- This lid clamps the soft foam body of a small flying toy onto its carrier. It is in full view on top.
- Datum: centre of the four carrier posts, z = 0 at their tops, z up.
- Posts: at (±10.8, ±21.2), 3.1 mm across at the top, each with a 1.1 mm pilot hole 3.8 mm deep.
- Foam recess: 28.0 x 49.2 mm at its floor, corners about 3 mm, floor at z +1.6. The foam should be squeezed by about 0.5 mm all round.
- Round pockets of 5.6 mm go through the recess floor at each post, down to z -1.2.
- Load: in a 1 m fall onto the body's feet, the carrier hangs from this lid with about 70 N.
- Dry use, indoors and out; our moulds open straight, without slides.
- Needed: 200,000 a year.

An even squeeze needs a continuous lip, so this is a shallow PP tray, injection moulded, 27.6 x 48.8 mm. Its lip stops at z +1.1, which is 0.5 mm below the foam's free surface. The top is 0.9 mm thick and the side wall 1 mm.

Four 5.3 mm bosses reach down to z -0.9. Each has a shallow tapered socket that finds its post, so the lid centres itself before any screw goes in. The sockets bottom on the posts, and that fixes the squeeze however hard the screws are driven.

Under each screw head 1 mm of plastic remains, so a 1.4 x 4 mm self-tapping screw bites 3 mm into the post. At 70 N each screw holds 17.5 N. The heads sit below the surface in 3.1 mm counterbores.

The walls have 1° of draft and there are no undercuts, so a straight-pull mould is enough.

The part in CadQuery (millimetres):

```python
"""Cover. Here the posts' tops lie at z = 28.6, so take 28.6 off for heights from the brief's datum."""

import math
import cadquery as cq

DRAFT = 1
POSTS = [(sx * 10.8, sy * 21.2) for sx in (1, -1) for sy in (1, -1)]
POST_D = 3.6
POST_TOP = 28.6
COVER, COVER_R, COVER_TOP, COVER_T, COVER_LIP = (27.6, 48.8), 3, 32, 0.9, 29.7
BOSS_D, BOSS_BOTTOM, SCREW_SEAT, COUNTERBORE_D, CLEARANCE_D = 5.3, 27.7, 29.6, 3.1, 1.6


def slope(degrees):
    return math.tan(math.radians(degrees))


def drafted(size, z0, z1, radius, grow=0):
    """A block that is size (+ 2 x grow) at z0 and narrows up to z1, with rounded corners."""
    plan = cq.Sketch().rect(size[0] + 2 * grow, size[1] + 2 * grow).vertices().fillet(radius)
    return cq.Workplane("XY", origin=(0, 0, z0)).placeSketch(plan).extrude(z1 - z0, taper=DRAFT)


def peg(d, z0, z1, draft=DRAFT):
    """A round post or core pin that is d across at z0 and narrows toward z1."""
    height = abs(z1 - z0)
    return cq.Solid.makeCone(
        d / 2, d / 2 - height * slope(draft), height, cq.Vector(0, 0, z0), cq.Vector(0, 0, z1 - z0)
    )


def screw_seat():
    lean = slope(DRAFT) * (COVER_TOP + 1 - SCREW_SEAT)
    return (
        cq.Workplane("XZ")
        .polyline([
            (0, POST_TOP),
            (CLEARANCE_D / 2, POST_TOP),
            (CLEARANCE_D / 2, SCREW_SEAT),
            (COUNTERBORE_D / 2 - lean, SCREW_SEAT),
            (COUNTERBORE_D / 2, COVER_TOP + 1),
            (0, COVER_TOP + 1),
        ])
        .close()
        .revolve(360, (0, 0, 0), (0, 1, 0))
        .val()
    )


def make_cover():
    under = COVER_TOP - COVER_T
    plate = drafted(COVER, COVER_LIP, COVER_TOP, COVER_R).faces(">Z").edges().fillet(0.4)
    hollow = drafted(COVER, COVER_LIP, under, COVER_R - 1, grow=-1).faces(">Z").edges().fillet(0.4)
    posts = cq.Workplane("XY").pushPoints(POSTS)
    bosses = posts.eachpoint(peg(BOSS_D, under, BOSS_BOTTOM))
    sockets = posts.eachpoint(peg(POST_D - 0.2, BOSS_BOTTOM, POST_TOP, draft=4))  # they find the posts' tops
    seats = posts.eachpoint(screw_seat())
    return plate.cut(hollow).union(bosses).cut(sockets).cut(seats)


result = make_cover()
```
